On each leg of the spraying drone, something has to carry a corner of the tank and brace the leg; 2,000 a year.

The leg is a 20 mm tube that leans 21° outward toward its foot. Datum: where its axis crosses the level on which the tank stands, with X outward. An M3 bolt goes through the leg 38 mm below the datum, measured along the leg, and square to X. The tank's M4 thread is at X = -44.2 mm and 40.2 mm to one side. It may lie 1.4 mm off, because the tank shrinks unevenly. A cross plate is screwed on underneath with two M3 screws, at X = -28.2 mm, 17 and 35 mm to the opposite side. At the other end of the aircraft both sides are exchanged, and we want one part for all four corners. The tank's sump comes to X = -60 mm.

In a 3 g landing the tank and battery press down with 120 N per corner. If one skid lands first, the leg bends with 34 N m just below this part. It is rinsed daily.

The part is a long sleeve on the leg with a level pad for the tank. Glass-filled nylon, moulded, gives pad, rib and sleeve in one piece and resists the chemicals.

The sleeve is 108 mm long, with a close seat over 96 mm. A moment of 34 N m then presses with about 530 N near each end. The mould draws along the leg, and the bore is machined to 20.2 mm afterwards, since the draft of the two cores, which meet in the middle, would leave the tube loose at both ends. A slit at the lower end, 30 mm long and 2.2 mm wide, flaring to 4.1 mm at its mouth, lets the M3 cross bolt close the seat on the tube.

The pad is 4 mm thick and reaches to X = -52 mm, short of the sump. A rib above it runs up the sleeve against the tank's load. Tank holes are 7 mm: they let an M4 screw move 1.5 mm each way, under a thick washer. All hole patterns are repeated on both sides, so one moulding fits every corner.

The model, in CadQuery:

```python
"""Leg bracket. The origin is the brief's datum, but Z runs up the leg, so X rises outward by 21 degrees; the brief's X lies in the plane LEVEL."""

import math
import cadquery as cq

AXIS_Z = 465  # booms and arms above the floor
DRAFT = 0.6
CAST_IN = 1.8  # the draft of the slit's sides
M3_CLOSE = 3.1
M3_CLEAR = 3.4
CLAMP_R = 136
CLAMP_H = 16.5
PLATE_T = 2
PLATE_TOP = CLAMP_H + PLATE_T
LEG_SPLAY = 21
LEG_Y = CLAMP_R / math.sqrt(2)
LEG_TOP = AXIS_Z - PLATE_TOP
SKID_Z = 15
LEG_SPAN = (LEG_TOP - SKID_Z) / math.cos(math.radians(LEG_SPLAY))  # from the aircraft's body plate, at the leg's top, to the skid, along the leg
LEG_SEAT_D, LEG_DRILL_D, LEG_SLIT, LEG_SLIT_L = 20.2, 19.5, 2.2, 30  # bored for tube of 20 +-0.1, and slit, so that the cross bolt closes it
FITTING_D = 25
PAD_Z, PAD_THICK, PAD_FROM, PAD_HALF = 290, 4, 104, 46
PAD_TANK_D = 7
BRACKET_AT = (LEG_TOP - PAD_Z) / math.cos(math.radians(LEG_SPLAY))
BRACKET_UP, BRACKET_SEAT, BRACKET_DOWN = 60, 48, 48  # above its seat the bore widens
LEG_BOLTS = (34, BRACKET_AT + 38, LEG_SPAN - 30)  # from the body plate, along the leg
CROSS_SCREW_X, CROSS_SCREW_Y = 128, (17, 35)
TANK_SCREWS = [(x, y) for x in (-112, 112) for y in (-56, 56)]
SLOPE, LEAN_IN = (math.tan(math.radians(angle)) for angle in (DRAFT, CAST_IN))

SIN, COS = math.sin(math.radians(LEG_SPLAY)), math.cos(math.radians(LEG_SPLAY))
LEVEL = cq.Plane(origin=(0, 0, 0), xDir=(COS, 0, -SIN), normal=(SIN, 0, COS))


def leg_slit(mouth):
    """Up the inboard side of a leg's seat, from its mouth at z = mouth, to a round end."""
    half, end = LEG_SLIT / 2, mouth + LEG_SLIT_L
    flare = half + LEG_SLIT_L * LEAN_IN
    return (
        cq.Workplane("YZ")
        .polyline([(-flare, mouth), (flare, mouth), (half, end), (-half, end)])
        .close()
        .extrude(-FITTING_D)
        .edges("|X")
        .edges(">Z")
        .fillet(half - 0.1)
    )


BRACKET_X = LEG_Y + BRACKET_AT * SIN  # where the leg passes the pad's top
PAD_HOLES = [(CROSS_SCREW_X - BRACKET_X, s * y) for y in CROSS_SCREW_Y for s in (-1, 1)]
PAD_TANK_HOLES = [(TANK_SCREWS[-1][0] - BRACKET_X, s * (LEG_Y - TANK_SCREWS[-1][1])) for s in (-1, 1)]


def bracket_moulding():
    """A long sleeve with a level pad for the tank and the cross plate; the origin lies in the pad's top."""
    r, inner, edge = FITTING_D / 2, PAD_FROM - BRACKET_X, CROSS_SCREW_X + 8 - BRACKET_X
    sleeve = (
        cq.Workplane("XZ")
        .polyline([(0, BRACKET_UP), (r - 0.2, BRACKET_UP), (r + 0.5, 0), (r, -BRACKET_DOWN), (0, -BRACKET_DOWN)])
        .close()
        .revolve(360, (0, 0, 0), (0, 1, 0))
    )

    # the pad's edges run along the leg, not square to the pad
    corners = [(inner, -PAD_HALF), (edge, -PAD_HALF), (0, -r + 2), (0, r - 2), (edge, PAD_HALF), (inner, PAD_HALF)]
    top = cq.Face.makeFromWires(cq.Wire.makePolygon([LEVEL.toWorldCoords(p) for p in corners], close=True))
    top = top.fillet2D(3, top.Vertices())
    pad = cq.Workplane(obj=cq.Solid.extrudeLinear(top, cq.Vector(0, 0, -PAD_THICK / COS)))

    toe = LEVEL.toWorldCoords((edge - 12, 0, -1))
    rib = (
        cq.Workplane("XZ")
        .polyline([(toe.x, toe.z), (2 - r, 0), (2 - r, BRACKET_UP - 6)])
        .close()
        .extrude(3, both=True)
        .intersect(
            cq.Workplane("YZ")
            .polyline([(-2, -5), (2, -5), (1.2, BRACKET_UP), (-1.2, BRACKET_UP)])
            .close()
            .extrude(60, both=True)
        )
    )

    core = LEG_DRILL_D / 2 + 0.1
    hollow = (
        cq.Workplane("XZ")
        .polyline([
            (0, BRACKET_UP), (core + 0.8, BRACKET_UP), (LEG_SEAT_D / 2, BRACKET_SEAT), (core, BRACKET_SEAT - 1), (core - BRACKET_UP * SLOPE, 0),
            (core, 1 - BRACKET_DOWN), (core + 1, -BRACKET_DOWN), (0, -BRACKET_DOWN),
        ])
        .close()
        .revolve(360, (0, 0, 0), (0, 1, 0))
    )
    return sleeve.union(pad).union(rib).cut(hollow).cut(leg_slit(-BRACKET_DOWN))


seat = cq.Workplane("XY").circle(LEG_SEAT_D / 2).extrude(2 * BRACKET_UP, both=True)
pad_holes = cq.Workplane(LEVEL).pushPoints(PAD_HOLES).circle(M3_CLEAR / 2).extrude(-6)
tank_holes = cq.Workplane(LEVEL).pushPoints(PAD_TANK_HOLES).circle(PAD_TANK_D / 2).extrude(-6)
cross_bolt = (
    cq.Workplane("XZ")
    .center(0, BRACKET_AT - LEG_BOLTS[1])
    .circle(M3_CLOSE / 2)
    .extrude(FITTING_D, both=True)
)

result = bracket_moulding().cut(seat).cut(pad_holes).cut(tank_holes).cut(cross_bolt)
```
